Behind a band saw's table, cut pieces slide down a slatted chute. The apron joins the chute's two side plates at the front and holds the chute on the machine's deck.

Positions are from the mitre axis, heights from the deck.

- Side plates: inner faces 120 and 580 mm to the left, front edges 174 mm behind the axis, lower edges at 58 mm.
- Rear tray: the side plates' lower edges rest on it, from 418 mm behind the axis.
- Table: rear edge 170 mm behind the axis, underside at 238 mm.
- Slats: they start 184 mm behind the axis, tops at 232 mm. No piece may catch on the apron.
- Deck: two M8 threads, 205 mm behind the axis, 170 and 520 mm to the left.
- A 50 kg piece on the 33° slope pushes the chute forward with 490 x sin 33° x cos 33° = 224 N.
- Chips and cutting fluid fall here.
- 150 machines a year, one apron each.

One bent sheet can be both cross-wall and foot. I cut it from 3 mm S235 and fold it once, with an inside radius of 3 mm. Then it is welded between the side plates and powder-coated with the chute.

The wall is 460 mm wide, to fill the space between the plates. It is 229 mm high, so its top edge lies 3 mm below the slats' tops, and a piece coming off the table passes over it.

The foot is 50 mm long and points rearward, under the slats, where the deck has its threads. Its two 9 mm holes are 350 mm apart and 31 mm behind the wall's front, which leaves room for washers and bolt heads beside the bend.

Below the side plates, 58 mm of wall stands alone. The rear tray keeps the chute from tipping, so the push has no longer lever than that. The push of 224 N bends it to 224 x 58 / (460 x 3² / 6) = 19 N/mm², so 3 mm is ample.

CAD program (build123d, mm):

```python
"""Chute apron. x runs from the mitre axis, y from the wall's front (174 behind the axis), z from the deck; DECK_Z and CHUTE_Z are heights from the floor."""

import math
from build123d import *

TRAY_T = 3
DECK_Z = 440
CHUTE_L = -580
CHUTE_R = -120
CHUTE_Y = 174
CHUTE_Z = 672
CHUTE_SCREWS = [(-520, 205), (-170, 205)]
CLEAR = {4: 4.5, 5: 5.5, 6: 6.6, 8: 9, 10: 11, 12: 13.5, 16: 17.5, 20: 22}  # clearance holes
X = Vector(1, 0, 0)
Z = Vector(0, 0, 1)


def sketch(points):
    """A face through corners (x, y) or (x, y, radius)."""
    spots, runs = [Vector(*p[:2]) for p in points], []
    for k, p in enumerate(points):
        here, r = spots[k], p[2] if len(p) > 2 else 0
        a, b = (spots[k - 1] - here).normalized(), (spots[(k + 1) % len(spots)] - here).normalized()
        half = math.radians(a.get_angle(b)) / 2
        runs.append([here + a * r / math.tan(half), here + (a + b).normalized() * (r / math.sin(half) - r), here + b * r / math.tan(half)] if r else [here])
    edges = []
    for run, following in zip(runs, runs[1:] + runs[:1]):
        if len(run) > 1:
            edges.append(Edge.make_three_point_arc(*run))
        if (following[0] - run[-1]).length > 1e-6:
            edges.append(Edge.make_line(run[-1], following[0]))
    return Face(Wire(edges))


def shifted(before, here, after, first, second):
    """The corner at here, once the sides that meet there have moved to their left by first and second."""
    a, b = (Vector(*here[:2]) - Vector(*before[:2])).normalized(), (Vector(*after[:2]) - Vector(*here[:2])).normalized()
    spot = Vector(*here[:2]) + (b * first - a * second) / a.cross(b).Z
    return spot.X, spot.Y


def bent(line, t):
    """The section of a sheet that lies to the left of line, bent to an inside radius of its thickness."""
    def end(p, a, b):
        spot = Vector(*p) + Z.cross(Vector(*b) - Vector(*a)).normalized() * t
        return spot.X, spot.Y

    near, far = [line[0]], [end(line[0], *line[:2])]
    for a, b, c in zip(line, line[1:], line[2:]):
        left = (Vector(*b) - Vector(*a)).cross(Vector(*c) - Vector(*b)).Z > 0
        near.append((*b, 2 * t if left else t))
        far.append((*shifted(a, b, c, t, t), t if left else 2 * t))
    return [*near, line[-1], end(line[-1], *line[-2:]), *far[::-1]]


def pad_x(points, x0, x1, mode=Mode.ADD):
    """Extrudes an outline in (y, z) from x0 to x1."""
    extrude(Plane.YZ.offset(x0) * sketch(points), x1 - x0, dir=X, mode=mode)


def holes(d, places=((0, 0),)):
    """Through holes along z."""
    with Locations(*places):
        Hole(d / 2)


with BuildPart() as apron:
    pad_x(bent([(0, CHUTE_Z - DECK_Z - 3), (0, 0), (50, 0)], TRAY_T), CHUTE_L, CHUTE_R)
    holes(CLEAR[8], [(x, y - CHUTE_Y) for x, y in CHUTE_SCREWS])

result = apron.part
```
